A motor-driven stop, accurate to 0.3 mm, needs a 1,335 mm long bed that carries its 15 mm wide guide rail and protects the 54 mm wide carriage running inside; the carriage's arms pass out sideways from 41 mm above the bed's underside, and its finger pushes with 360 N, and with 1,080 N at the motor's peak, about 0.2 m to one side, which two blocks 60 mm apart pass on to the rail. Measured from the underside's middle at the motor end, the rail lies 7 mm up with M3 screws every 40 mm from 30 mm on, M5 screws hold the bed down at 120, 660 and 1,200 mm and ±23 mm, and end blocks up to 80 mm wide bring M4 screws at ±35 mm, 14 mm up. A sensor needs M3 threads at 13 and 21 mm, 23 mm to the left; 400 beds are needed a year.

A channel of constant section, over 500 m of it a year, calls for an extrusion. Milled from 80 x 40 bar, about 60 % would become chips.

The channel is 80 mm wide and 40 mm high, so the carriage's arms clear its walls by 1 mm. The walls are 10 mm thick, which leaves 60 mm inside, 3 mm on each side of the carriage, and room for the M4 end threads in the middle of each wall.

An extruded face is not straight enough to guide a 0.3 mm stop. The floor therefore has a raised rib, and a seat 15.2 mm wide and 3 mm deep is milled along it in one cut. The rail is pushed against one shoulder, which keeps it straight. Its screws alone can't hold it there at the motor's peak: 1,080 N at 0.2 m puts 3.6 kN on each block, one of which pushes the rail off the shoulder, and the friction under an M3 screw holds only about 0.3 kN. With the gap beside it empty, the rail could slip by up to the seat's 0.2 mm of play, which would move the finger by up to 0.7 mm, more than the 0.3 mm allowed. Once the rail is screwed down against its shoulder, this gap is therefore filled with thin epoxy along the whole rail, so that the second shoulder backs it. Under a 58 mm long block the 3 mm high filling carries 3.6 kN with about 21 MPa, well within what epoxy bears. The rail's side is waxed first, so that a worn rail can be changed, and the epoxy is wiped flush, as the blocks pass only 1 mm above the shoulders. Under the seat, 7 mm of floor gives each M3 screw 6.5 mm of thread.

The hold-down screws stand on the 8 mm floor beside the rib.

The part in CadQuery (millimetres):

```python
"""Long stop profile."""

import cadquery as cq

SIDES = (-1, 1)
PITCH = {3: 0.5, 4: 0.7, 5: 0.8, 6: 1, 8: 1.25, 10: 1.5, 12: 1.75, 16: 2, 24: 3, 42: 4.5}
CLEARANCE = {3: 3.4, 4: 4.5, 5: 5.5, 6: 6.6, 8: 9, 10: 11, 12: 13.5, 16: 17.5}
STOP_W = 80
STOP_H = 68
STOP_FLOOR = 7
STOP_WALL = 10
STOP_SLOT = (40, 50)
STOP_FLANGE_X = -30
STOP_END_T = 16
RAIL_SIZE = (15, 10)
RAIL_PITCH = 40
RAIL_SEAT, RAIL_RIB = (RAIL_SIZE[0] + 0.2, 3), 5  # the rail is pushed against one of two shoulders, which are milled straight in one cut, and lower than its blocks
ROOM = 1335
FEET = (120, 660, 1200)
STOP_CORNERS = [(s * 35, 14) for s in SIDES]
STOP_LEDGE = 8  # the floor along both walls
HOME_SWITCH = (6, 23)


def tap_drill(d, pitch):
    return round(d - pitch, 1)


def threaded(body, d, depth, x, way):
    """Blind threads in an end of the profile; the tap drill goes two pitches further."""
    pitch = PITCH[d]
    end = cq.Workplane("YZ", origin=(x, 0, 0)).pushPoints(STOP_CORNERS)
    thread = end.circle(d / 2).extrude(way * depth)
    drill = end.circle(tap_drill(d, pitch) / 2).extrude(way * (depth + 2 * pitch))
    return body.cut(thread).cut(drill)


def drilled(body, d, points):
    """Holes through the floor."""
    return body.cut(cq.Workplane("XY").pushPoints(points).circle(d / 2).extrude(STOP_H))


# As extruded
half, inner, rib = STOP_W / 2, STOP_W / 2 - STOP_WALL, RAIL_SIZE[0] / 2 + RAIL_RIB
side = [(half, 0), (half, 27), (half - 2, 27), (half - 2, 31), (half, 31), (half, STOP_SLOT[0]), (inner, STOP_SLOT[0]),
        (inner, STOP_LEDGE), (rib, STOP_LEDGE), (rib, STOP_FLOOR + RAIL_SEAT[1])]
profile = (
    cq.Workplane("YZ")
    .polyline(side + [(-y, z) for y, z in reversed(side)])
    .close()
    .extrude(ROOM)
)
profile = (
    profile.edges("|X")
    .filter(lambda e: abs(abs(e.Center().y) - inner) < 0.01 and abs(e.Center().z - STOP_LEDGE) < 0.01)
    .fillet(1)
)
profile = profile.faces(">Z").edges("|X").fillet(0.5)

# From the shoulder that the rail lies against to the other; the 0.2 left beside the rail is filled with epoxy when it is fitted
profile = profile.cut(
    cq.Workplane("XY", origin=(0, -RAIL_SIZE[0] / 2, STOP_FLOOR))
    .box(ROOM, RAIL_SEAT[0], STOP_H - STOP_FLOOR, centered=False)
)

# Every hole of the rail takes a screw
profile = drilled(profile, 3, [(x, 0) for x in range(30, ROOM - 10, RAIL_PITCH)])
profile = drilled(profile, 3, [(HOME_SWITCH[0] + x, HOME_SWITCH[1]) for x in (7, 15)])
profile = drilled(profile, CLEARANCE[5], [(x, s * 23) for x in FEET for s in SIDES])

# Tapped holes that end in the metal, two pitches deeper than the screws reach
profile = threaded(profile, 4, 40 + 2 * PITCH[4] + STOP_FLANGE_X, 0, 1)
profile = threaded(profile, 4, 20 + 2 * PITCH[4] - (STOP_END_T - 4.5), ROOM, -1)

result = profile
```
